A boxed speaker, 60 × 60 × 30 mm and 130 g, plays through a grille in a robot's front cover. Design what holds it on the top plate; 200 a year.

The cover leans forward 2° and the speaker must lean with it. Take as datum the line where the speaker's back meets the top plate. The speaker's centre is 59 mm up its back. It is held by two M3 × 35 screws from the front, in diagonally opposite holes of a 48 mm square. The plate offers two M4 threads, 20 mm to each side and 18 mm behind the datum.

A foam ring between speaker and cover is squeezed when the unit goes in and pushes back with about 15 N. The deck is 111 mm above the plate. It is dry inside.

An angle is enough: 2 mm DC01, laser cut, folded once and zinc plated. The fold is 2° off square, so the upright leans forward with the cover and the foam ring is squeezed evenly.

The upright is 90 mm high and 64 wide, which backs the whole speaker with a little to spare and stays under the deck. Two 4.2 mm holes on the diagonal take M3 clinch nuts. The long screws can then be driven from the front with nobody holding a nut behind. The foot runs 26 mm back and has two 4.5 mm holes over the plate's threads, open to a key from above.

The foam's 15 N at 59 mm bends the upright's root with 885 N mm, about 21 MPa.

CAD program (build123d, mm):

```python
"""Speaker bracket."""

import math
from build123d import *

SEAM = 245
WALL = 3
BAND_DRAFT = 2
GRILLE_Z = 300
THIN = 2
TOP = SEAM - WALL
SPEAKER_SIZE = 60
SPEAKER_PITCH = 48
CLEAR = {3: 3.4, 4: 4.5, 5: 5.5, 6: 6.6, 8: 9, 10: 11}
CLINCH = {3: 4.2, 4: 5.4, 5: 6.4, 6: 8.7}  # holes of self-clinching nuts


def both(points):
    """The points and their mirror images across the centre line."""
    return [(s * x, y) for s in (1, -1) for x, y in points]


def grid(dx, dy, at=(0, 0)):
    return [(at[0] + i * dx / 2, at[1] + j * dy / 2) for i in (-1, 1) for j in (-1, 1)]


def diagonal(pitch, at=(0, 0)):
    return grid(pitch, pitch, at)[::3]


def level(z):
    return Plane.XY.offset(z)


def path(points, closed=False):
    """Straight lines through (u, v), rounded at each (u, v, radius)."""
    spots, bends = [Vector(p[0], p[1]) for p in points], []
    for k, p in enumerate(spots):
        if len(points[k]) < 3:
            bends.append([p])
            continue
        r, a, b = points[k][2], (spots[k - 1] - p).normalized(), (spots[(k + 1) % len(spots)] - p).normalized()
        half = math.radians(a.get_angle(b)) / 2
        bends.append([p + a * (r / math.tan(half)), p + (a + b).normalized() * (r / math.sin(half) - r), p + b * (r / math.tan(half))])
    edges = []
    for k, bend in enumerate(bends):
        if len(bend) == 3:
            edges.append(Edge.make_three_point_arc(*bend))
        if closed or k < len(bends) - 1:
            edges.append(Edge.make_line(bend[-1], bends[(k + 1) % len(bends)][0]))
    return Wire(edges)


def outline(*points):
    return Face(path(points, closed=True))


def beside(points, gap):
    """The path that runs a gap to the left of this one; a list gives each line its own gap."""
    spots = [Vector(p[0], p[1]) for p in points]
    ways = [(b - a).normalized() for a, b in zip(spots, spots[1:])]
    gaps = gap if isinstance(gap, list) else [gap] * len(ways)
    ends = [(spots[k].X - ways[k].Y * gaps[k], spots[k].Y + ways[k].X * gaps[k]) for k in (0, -1)]
    corners = []
    for k in range(1, len(ways)):
        turn = ways[k - 1].cross(ways[k]).Z
        p = spots[k] + (ways[k] * gaps[k - 1] - ways[k - 1] * gaps[k]) / turn
        corners.append((p.X, p.Y, points[k][2] - math.copysign(min(gaps[k - 1 : k + 1], key=abs), turn * gaps[k])))
    return [ends[0], *corners, ends[1]]


def strip(points, t):
    """The section of bent sheet that lies to the left of the points. A corner without a radius has one thickness inside."""
    points = list(points)
    for k in range(1, len(points) - 1):
        a, b, c = (Vector(*p[:2]) for p in points[k - 1 : k + 2])
        if len(points[k]) < 3:
            points[k] = (*points[k], 2 * t if (b - a).cross(c - b).Z > 0 else t)
    return outline(*points, *beside(points, t)[::-1])


def pegs(plane, points, d, height, mode=Mode.ADD):
    with Locations(*[plane.location * Pos(*p) for p in points]):
        Cylinder(d / 2, abs(height), align=(Align.CENTER, Align.CENTER, Align.MIN if height > 0 else Align.MAX), mode=mode)


def holes(plane, points, d, depth):
    """Holes that enter at the plane and run against its normal."""
    pegs(plane, points, d, -depth, Mode.SUBTRACT)


def make_angle(height, foot, width, lean=0):
    """An angle of thin sheet: its heel on y = 0, its foot toward +y."""
    with BuildPart() as angle:
        with BuildSketch(Plane.YZ):
            add(strip([(-height * math.tan(math.radians(lean)), height), (0, 0), (foot, 0)], THIN))
        extrude(amount=width / 2, both=True)
    return angle.part


SPEAKER_BACK = Plane(Rot(90 + BAND_DRAFT, 0, 0) * Pos(0, GRILLE_Z - TOP + 1))  # it leans with the cover
SPEAKER_FEET = both([(20, 18)])

angle = make_angle(GRILLE_Z + SPEAKER_SIZE / 2 + 2 - TOP, 26, SPEAKER_SIZE + 4, BAND_DRAFT)
with BuildPart() as bracket:
    add(angle)
    holes(SPEAKER_BACK, diagonal(SPEAKER_PITCH), CLINCH[3], THIN)
    holes(level(THIN), SPEAKER_FEET, CLEAR[4], THIN)

result = bracket.part
```
